This part closes the bottom of a copper stock pot and stands on the range. Heights are from the range surface, diameters about the pot's axis.

- Joins a cylinder of half-hard, phosphorus-deoxidised copper (Cu-DHP), 358 mm outside and 353 mm inside, whose lower edge is square and lies 10 mm up. The joint must be watertight and dressed flush on both faces.
- Carries 35 L of water, taken as 350 N, also when the pot is lifted clear of the range. The water stands 360 mm deep.
- Must sit flat and spread the heat of a flame.
- Touches acid food at about 100 °C, and surfaces may reach 220 °C. The food face must be easy to wipe clean and renewable.
- 300 a year, without costly tooling.

The base has to meet the cylinder edge to edge, so I make it from the same 2.5 mm half-hard copper sheet and turn its edge up to the 10 mm joint. Equal thickness lets the two butt and be TIG welded, then dressed flush. Both must be Cu-DHP, as ordinary tough-pitch copper turns porous in the weld.

A flat disc welded at the corner would leave a sharp angle that traps food. Here the inside corner has a 5 mm radius, two thicknesses, which spins up from a disc in one stage without an anneal. Above it, 2.5 mm of straight edge remains to line up with the cylinder.

The floor is flat, for contact with the range. Lifted, it carries 3.5 kPa of water; as a plate held only at its edge it sees 1.24 × 0.0035 × 176.5² / 2.5², about 22 MPa, far below the sheet's yield near 180 MPa, and still under half of the 50 MPa or so that is left where the weld anneals it.

The inside is tinned once the pot is welded, and can be tinned again when worn.

The part in CadQuery (millimetres):

```python
"""Base."""

import cadquery as cq

BODY_R = 179
WALL = 2.5
BODY_CORNER = 2 * WALL  # inside radius
BASE_H = BODY_CORNER + 2 * WALL

result = (
    cq.Workplane("XZ")
    .moveTo(0, 0)
    .lineTo(BODY_R - WALL - BODY_CORNER, 0)
    .tangentArcPoint((BODY_R, WALL + BODY_CORNER), relative=False)
    .lineTo(BODY_R, BASE_H)
    .lineTo(BODY_R - WALL, BASE_H)
    # The line that lies on the mandrel, from the seam of the base to its middle.
    .lineTo(BODY_R - WALL, WALL + BODY_CORNER)
    .tangentArcPoint((BODY_R - WALL - BODY_CORNER, WALL), relative=False)
    .lineTo(0, WALL)
    .close()
    .revolve(360, (0, 0, 0), (0, 1, 0))
)
```
